This part joins propeller, shaft and magnets in a drone's direct-drive motor, which peaks at 2.5 N m, 70 N of thrust and 3,500 rpm. Heights count down from the propeller's seat. The propeller's hub is 30 mm across, with four M3 × 16 screws on a 22 mm circle that pass 10 mm of hub and washer first. The shaft is pressed in at 12.54 mm, and its 15 mm head, 2 mm thick, must not touch the propeller; a spacer clamps the part from below at 9 mm. The magnet ring, 85 mm inside and 89 mm outside, has its upper end at 10.5 mm and has to run true; the magnets inside it begin at 13.5 mm. The windings below, 78 mm across, reach up to 11.5 mm and need cooling air. It runs outdoors, and 720 are made a year.

Running true matters most, so the cap is turned from 6061-T6, with the magnet ring's 84.94 mm spigot and the 12.5 mm shaft bore cut in the same chucking. Milling then opens the spokes.

The thrust passes from propeller to shaft through the middle, so this is a solid 31 mm boss, 9 mm deep. It gives the propeller's screws 6 mm of thread, two diameters. The shaft's head sinks into a counterbore 2.1 mm deep, 0.1 mm below the seat.

Mainly torque crosses to the rim. Five spokes, 10 mm wide and 3 mm thick, share it: 2.5 N m / 5 / 0.04 m = 12.5 N each, or about 6 MPa at their roots. The windows between them let air through to the windings, and the spokes' underside clears those by 2.5 mm. Radii of 3.5 mm ease the windows' corners.

CAD program (CadQuery, mm):

```python
"""Rotor cap. z points up, and the propeller's seat is at z = 40."""

import cadquery as cq

CAP_WINDOW_R = (17.5, 40)
SPOKE_FILLET = 3.5
STATOR_PLAY = 0.06  # of the bonded seats of stator and magnet ring
STATOR_D = 81
ROTOR_D, RING_BORE, RING_Z = 89, 85, (16.5, 29.5)
CAP_SPIGOT, CAP_ROOF, CAP_TOP, CAP_BOSS_D, SPOKES, SPOKE_W = 27.5, 31, 34, 31, 5, 10
SHAFT_HEAD_D = 15
SHAFT_HEAD_H = 2
CAP_BORE = 12.5
PROP_Z = 40
PROP_PCD = 22


def windows(radii, count, spoke, corner):
    """The openings between the spokes of a wheel; one spoke lies along +x."""
    return (
        cq.Sketch()
        .circle(radii[1])
        .circle(radii[0], mode="s")
        .parray(radii[1], 0, 360, count)
        .rect(2 * radii[1], spoke, mode="s")
        .reset()
        .vertices()
        .fillet(corner)
        .reset()
    )


SHAFT_HEAD_Z = PROP_Z - SHAFT_HEAD_H - 0.1

spigot = RING_BORE - STATOR_PLAY
body = (
    cq.Workplane("XZ")
    .polyline([
        (CAP_BORE / 2, CAP_ROOF),
        (STATOR_D / 2, CAP_ROOF),
        (STATOR_D / 2, CAP_SPIGOT),
        (spigot / 2 - 0.3, CAP_SPIGOT),
        (spigot / 2, CAP_SPIGOT + 0.3),
        (spigot / 2, RING_Z[1]),
        (ROTOR_D / 2, RING_Z[1]),
        (ROTOR_D / 2, CAP_TOP - 1),
        (ROTOR_D / 2 - 1, CAP_TOP),
        (CAP_BOSS_D / 2, CAP_TOP),
        (CAP_BOSS_D / 2, PROP_Z - 0.3),
        (CAP_BOSS_D / 2 - 0.3, PROP_Z),
        ((SHAFT_HEAD_D + 0.5) / 2, PROP_Z),
        ((SHAFT_HEAD_D + 0.5) / 2, SHAFT_HEAD_Z),
        (CAP_BORE / 2 + 0.3, SHAFT_HEAD_Z),
        (CAP_BORE / 2, SHAFT_HEAD_Z - 0.3),
    ])
    .close()
    .revolve(360, (0, 0, 0), (0, 1, 0))
)

openings = (
    cq.Workplane("XY")
    .placeSketch(windows(CAP_WINDOW_R, SPOKES, SPOKE_W, SPOKE_FILLET))
    .extrude(PROP_Z)
)
prop_screws = (
    cq.Workplane("XY")
    .polarArray(PROP_PCD / 2, 45, 360, 4)
    .circle(3 / 2)
    .extrude(PROP_Z)
)

result = body.cut(openings).cut(prop_screws)
```
